The left forearm of a boxing toy closes round its elbow and fist from two halves. Design the lower half; 200,000 a year.

Origin at the elbow; z along its pin, fist toward -y, seam at z -2.5, mm.
- Elbow pin: 1.5 across, lower end z -5.9. The upper arm's elbow has its underside at -2.6.
- Second pivot at (2.3, 4.6): a link's eye, 3.8 across, z -5.3 to -2.7. Its 1.6 pin comes from below, head 2.7 across with its shank side at -6.9, and holds in the upper half by a knurl up to 1.7 across, which first has to pass through this half.
- Both arms leave toward -x and swing 68° toward +y. The link is 3.7 thick, centred at z -4.
- Fist: a tongue 4.8 wide and 4 high, centred on the seam, passes the wrist at y -19 to -17.9, with a wider flange inside.
- Upper half: 2.05 hole at (0, -12.5).

The link pulls with up to 0.8 N. The outside should look like armour and may reach z -10.

The halves have to trap an elbow, a link and a fist, so this one is an open ABS shell that moulds straight off the seam without slides. Its floor is 1 mm thick.

A 3.7 mm boss rises to z -2.7 under the elbow and holds the pin in a blind 1.54 mm hole. A second boss stops at -5.4, 0.1 mm below the link's eye. Its hole is 1.72 mm, and a 2.9 mm recess below sinks the pin's head. That clears the pin's knurl by only 0.02 mm, less than a moulded hole varies, so the knurl would scrape through the tight ones. The hole must grow to 1.8 mm; the head still bears on 0.45 mm all round. With the pin gripped in the upper half, its head clamps the two halves together at the elbow, where the 0.8 N acts.

The wall is cut away from -x round to +y, so both arms can swing. Half of the wrist opening, 4.9 mm wide, lies in the end wall, which keeps the fist's flange inside.

Toward the fist a peg, 1.96 mm across and 2.5 mm long, locates the upper half. Peg and seam are cemented. The cuff bulges down to -8.6 as armour.

The part in CadQuery (millimetres):

```python
"""Left forearm bottom."""

import math
import cadquery as cq

WALL, THIN_WALL = 1.1, 1  # the thin wall lies under relief
DRAFT, SHUT_OFF = 1, 3
PLAY, CLOSE_PLAY = 0.2, 0.12  # running fits, on the diameter
LEAD_IN = 0.3
SEAT = 0.1  # round trapped pieces
LOCATE = 0.04  # round captive pins and cemented pegs
BOSS_D = 3.7
AXLE_D = 1.5
RIVET_D = 1.6
RIVET_HEAD_D = 2.7
PEG_L = 2.5
LINK_AT = (2.3, 4.6)
BALL_FLAT = 2.6
EYE_Z = -5.3
FOREARM_SEAM = -2.5
FOREARM_LOW = [  # (z, outline)
    (FOREARM_SEAM, [(-5.2, 2.5), (-1, 7.3), (4.2, 7.3), (5.8, 5.6), (5.9, -9.5), (6.6, -11.2), (6.6, -17), (5.2, -20), (-5.2, -20), (-6.6, -17), (-6.6, -11.2), (-5.8, -9.5)]),
    (-5.7, [(-5.1, 2.4), (-0.9, 7.2), (4.1, 7.2), (5.7, 5.5), (5.8, -9.5), (6.5, -11.2), (6.5, -16.9), (5.1, -19), (-5.1, -19), (-6.5, -16.9), (-6.5, -11.2), (-5.7, -9.5)]),
    (-7, [(-3.6, 1.6), (-0.6, 6.4), (3.6, 6.4), (4.6, 5), (4.3, -9.5), (5.2, -11.3), (5.2, -16.8), (4.3, -18.7), (-4.3, -18.7), (-5.2, -16.8), (-5.2, -11.3), (-4.3, -9.5)]),
]
CUFF = [(-7, [(0, -10), (5.2, -11.3), (5.2, -16.8), (4.3, -18.7)]), (-8.6, [(0, -11.6), (3.6, -12), (3.6, -16.6), (3.2, -18)])]
WRIST_Y, ELBOW_BOSS_D, ELBOW_BOSS_Z, FOREARM_PEG_Y = -19, 4.6, -7.7, -12.5
ELBOW_PIN_Z, FOREARM_PEG_D = -5.9, 2
LINK_PIN_Z = -6.9
ELBOW_MOUTH = [(-4, FOREARM_SEAM), (-7, FOREARM_SEAM), (-5.6, -5.4), (-4, -5.4)]  # (y, z)
WRIST_HALF = 2.4
WRIST_H = 4


def tan(degrees):
    return math.tan(math.radians(degrees))


def both(half):
    """The whole outline from its right half."""
    return half + [(-x, y) for x, y in reversed(half) if x]


def inset(corners, t):
    """The counterclockwise outline moved inward by t."""
    ring = [cq.Vector(*c) for c in corners]
    moved = []
    for k, corner in enumerate(ring):
        u = (corner - ring[k - 1]).normalized()
        v = (ring[(k + 1) % len(ring)] - corner).normalized()
        p = corner + cq.Vector(0, 0, 1).cross(u + v) * (t / (1 + u.dot(v)))
        moved.append((p.x, p.y))
    return moved


def blend(sections):
    """A ruled loft through the outlines, each given as (z, outline)."""
    wires = [cq.Wire.makePolygon([(x, y, z) for x, y in corners], close=True) for z, corners in sections]
    return cq.Workplane(obj=cq.Solid.makeLoft(wires, True))


def pad(start, end, corners, draft=DRAFT):
    """The outline extruded from start to end, narrowing by the draft."""
    return blend([(start, corners), (end, inset(corners, abs(end - start) * tan(draft)))])


def boss(start, end, centre, d, draft=0):
    """A round boss of diameter d at start, narrowing by the draft."""
    if not draft:
        return cq.Workplane(origin=(*centre, start)).circle(d / 2).extrude(end - start)
    length = abs(end - start)
    way = cq.Vector(0, 0, math.copysign(1, end - start))
    return cq.Workplane(obj=cq.Solid.makeCone(d / 2, d / 2 - length * tan(draft), length, cq.Vector(*centre, start), way))


def forearm_skin():
    """The origin is the elbow."""
    skin = blend(FOREARM_LOW).union(blend([(z, both(half)) for z, half in CUFF]))
    for at in ((0, 0), LINK_AT):
        skin = skin.union(boss(-5.5, ELBOW_BOSS_Z, at, ELBOW_BOSS_D, 3).faces("<Z").edges().chamfer(0.3))
    return skin


def forearm_room(half, cuff, rise):
    """The plan of the hollow, which widens in the cuff."""
    wrist = WRIST_Y + WALL + rise
    return both([(half, 0), (half, -9.7), (cuff, -11.4), (cuff, -16.4), (cuff - 0.8, wrist)])


def make_left_forearm_bottom():
    seam, roof, cuff_roof = FOREARM_SEAM, FOREARM_LOW[-1][0] + THIN_WALL, CUFF[1][0] + THIN_WALL
    peg_at = (0, FOREARM_PEG_Y)

    # The mouth at the elbow; its edges lean for the mould's shut-off
    mouth = [(4.6, -2), (4.6, 5.6), (9, 5.6), (9, 10), (-9, 10), (-9, -6.2), (-3, -5)]
    half = (
        forearm_skin()
        .cut(pad(seam, roof, mouth, SHUT_OFF))
        .cut(cq.Workplane("YZ", origin=(-9, 0, 0)).polyline(ELBOW_MOUTH).close().extrude(6))
    )

    # The wrist end and the hollow
    half = (
        half
        .cut(cq.Workplane(origin=(0, -30, -9)).box(16, WRIST_Y + 30, seam + 9, centered=(True, False, False)))
        .cut(blend([
            (seam, forearm_room(4.7, 5.5, 0)),
            (-5.3, forearm_room(4.6, 5.4, 0.05)),
            (roof, forearm_room(4, 4.8, 0.1)),
        ]))
        .cut(pad(roof, cuff_roof, [(-4.3, -17.5), (4.3, -17.5), (4.3, -11.3), (-4.3, -11.3)], 30))
        .cut(
            cq.Workplane(origin=(0, WRIST_Y - 1, seam))
            .box(2 * WRIST_HALF + SEAT, WALL + 1.5, WRIST_H + SEAT, centered=(True, False, True))
        )
    )

    # Bosses and the peg
    half = (
        half
        .union(boss(roof, -BALL_FLAT - SEAT, (0, 0), BOSS_D))
        .union(boss(roof, EYE_Z - SEAT, LINK_AT, BOSS_D))
        .union(boss(cuff_roof, seam, peg_at, FOREARM_PEG_D + 1, DRAFT))
        .union(boss(seam, seam + PEG_L, peg_at, FOREARM_PEG_D - LOCATE).faces(">Z").edges().chamfer(LEAD_IN))
    )

    # Bores for the elbow pin, with its lead-in, and for the link rivet
    pin_mouth, pin_d = -BALL_FLAT - SEAT, AXLE_D + LOCATE
    return (
        half
        .cut(boss(pin_mouth, ELBOW_PIN_Z, (0, 0), pin_d))
        .cut(boss(pin_mouth, pin_mouth - 2 * LEAD_IN, (0, 0), pin_d + 2 * LEAD_IN, 45))
        .cut(boss(LINK_PIN_Z, ELBOW_BOSS_Z, LINK_AT, RIVET_HEAD_D + PLAY))
        .cut(boss(LINK_PIN_Z, EYE_Z, LINK_AT, RIVET_D + CLOSE_PLAY))
    )


result = make_left_forearm_bottom()
```
